This piece ties together a one-axle carriage on an overhead rail; a robot hangs from it. Datum: swivel axis at the underside, x along the rail, z up.

- Pivot, from above: 35 shank, 58 x 6 flange flush at z 22, four M4 on a 46 circle at 45 degrees.
- Wheel brackets, on upright faces at z 11: at y -80, M5 at x 0 and ±24, 4 mm dowels at ±12; at y 54, M5 at x ±10.
- On top, at z 22: roller posts, M6 at x -29.25 and 30.75, y ±46.1; arm hinge, M4 at x 36, y ±23.
- Spring, 12 diameter, standing at z 10, x -36.5, with an M5 shoulder screw through it.
- Swing-stop pin, 6 mm, pointing down at y -50.
- Guards at x ±45: M4 at y -67 and -31, z 9.

Either wheel can push up with 300 N, 21 mm from the middle. Damp tunnel. 200 a year.

Everything meets here on six faces, square to each other, so I mill the frame from 6061-T6 plate, which resists damp and holds threads.

Strength doesn't set the thickness. At the bracket face the moment is 300 N x 59 mm = 17.7 N m, and 90 x 22²/6 = 7,260 mm³ gives 2.4 MPa. Through the pivot's hole, 300 N x 21 mm gives about 3. The 22 mm comes from the interfaces: M5 threads in the edge keep 8.5 mm of metal above and below, and the pivot's flange sinks 6 mm and still bears on 16.

The outline is 90 wide and narrows to 78 at the two-screw end. Dowel and stop-pin holes are reamed 0.02 under size to grip. The spring stands in a 12.5 pocket, 12 deep. Only about 1 mm of wall is left between that pocket and the pivot's recess, so it needs a light finishing cut.

CAD program (CadQuery, mm):

```python
"""Bogie frame."""

import cadquery as cq

PITCH = {3: 0.5, 4: 0.7, 5: 0.8, 6: 1.0, 8: 1.25}
LEAD_IN = 0.5
PIN_PRESS = 0.02
RAIL_W = 68
FRAME_T = 22
FRAME_X, FRAME_NEAR = 45, 80
FRAME_KNEE, FRAME_FAR, FRAME_FAR_X = 16, 54, 39
PLATE_SCREWS = (-24, 0, 24)
PLATE_DOWELS = (-12, 12)
CHEEK_SCREWS = (-10, 10)
ROLLER_D = 24
ROLLER_X = 30
ROLLER_PLAY = 0.1
ECCENTRIC = 0.75  # each post turns about its screw to set its roller to the rail's width
ROLLER_Y = (RAIL_W + ROLLER_D) / 2 + ROLLER_PLAY
ROLLER_AT = [(sx * ROLLER_X, sy * ROLLER_Y) for sy in (-1, 1) for sx in (-1, 1)]
POST_SCREWS = [(x + ECCENTRIC, y) for x, y in ROLLER_AT]
SKID_Y = -49
SKID_SCREWS = (-18, 18)
SKID_SCREW_Z = 9
PINCH_HINGE_X = 36
PINCH_SPRING_X = -36.5
PINCH_SCREWS = [(PINCH_HINGE_X, s * 23) for s in (-1, 1)]
PINCH_POCKET = 12.5
PINCH_FLOOR = -12
CAP_PIN_R = 50
STOP_PIN = 6
PIVOT_D = 35
PIVOT_FLANGE = 58
PIVOT_FLANGE_T = 6
PIVOT_PCD = 46


def tapped(size, depth):
    """Blind threads, drilled three pitches deeper."""
    return size - PITCH[size], size, depth, depth + 3 * PITCH[size]


def mirrored(points):
    """A closed outline from its +x half."""
    return [*points, *[(-x, y) for x, y in reversed(points)]]


top = cq.Workplane("XY", origin=(0, 0, FRAME_T))
near = cq.Workplane("XZ", origin=(0, -FRAME_NEAR, FRAME_T / 2))
far = cq.Workplane("ZX", origin=(0, FRAME_FAR, FRAME_T / 2))
right = cq.Workplane("YZ", origin=(FRAME_X, SKID_Y, SKID_SCREW_Z))
left = cq.Workplane("ZY", origin=(-FRAME_X, SKID_Y, SKID_SCREW_Z))

frame = (
    cq.Workplane("XY")
    .polyline(mirrored([(FRAME_X, -FRAME_NEAR), (FRAME_X, FRAME_KNEE), (FRAME_FAR_X, FRAME_FAR)]))
    .close()
    .extrude(FRAME_T)
    .edges("|Z and (<Y or >Y)")
    .fillet(4)
)

# Pivot seat
pivot_rim = cq.selectors.BoxSelector(
    (-PIVOT_D / 2 - 1, -PIVOT_D / 2 - 1, FRAME_T - PIVOT_FLANGE_T - 0.1),
    (PIVOT_D / 2 + 1, PIVOT_D / 2 + 1, FRAME_T - PIVOT_FLANGE_T + 0.1),
    boundingbox=True,
)
frame = (
    frame.copyWorkplane(top)
    .pushPoints([(0, 0)])
    .cboreHole(PIVOT_D, PIVOT_FLANGE + 0.4, PIVOT_FLANGE_T)
    .edges(pivot_rim)
    .chamfer(LEAD_IN)
)

# Holes from the top
frame = (
    frame.copyWorkplane(top)
    .polarArray(PIVOT_PCD / 2, 45, 360, 4)
    .hole(4)
    .copyWorkplane(top)
    .pushPoints(POST_SCREWS)
    .cboreHole(*tapped(6, 14))
    .copyWorkplane(top)
    .pushPoints(PINCH_SCREWS)
    .cboreHole(*tapped(4, 12))
    .copyWorkplane(top)
    .pushPoints([(PINCH_SPRING_X, 0)])
    .cboreHole(5, PINCH_POCKET, -PINCH_FLOOR)
)

# Stop pin, from below
frame = (
    frame.copyWorkplane(cq.Workplane("XY"))
    .pushPoints([(0, -CAP_PIN_R)])
    .circle((STOP_PIN - PIN_PRESS) / 2)
    .cutBlind(10)
)

# Holes in the ends and sides
frame = (
    frame.copyWorkplane(near)
    .pushPoints([(x, 0) for x in PLATE_SCREWS])
    .cboreHole(*tapped(5, 15))
    .copyWorkplane(near)
    .pushPoints([(x, 0) for x in PLATE_DOWELS])
    .hole(4 - PIN_PRESS, 9)
    .copyWorkplane(far)
    .pushPoints([(0, x) for x in CHEEK_SCREWS])
    .cboreHole(*tapped(5, 15))
    .copyWorkplane(right)
    .pushPoints([(y, 0) for y in SKID_SCREWS])
    .cboreHole(*tapped(4, 9))
    .copyWorkplane(left)
    .pushPoints([(0, y) for y in SKID_SCREWS])
    .cboreHole(*tapped(4, 9))
)

result = frame
```
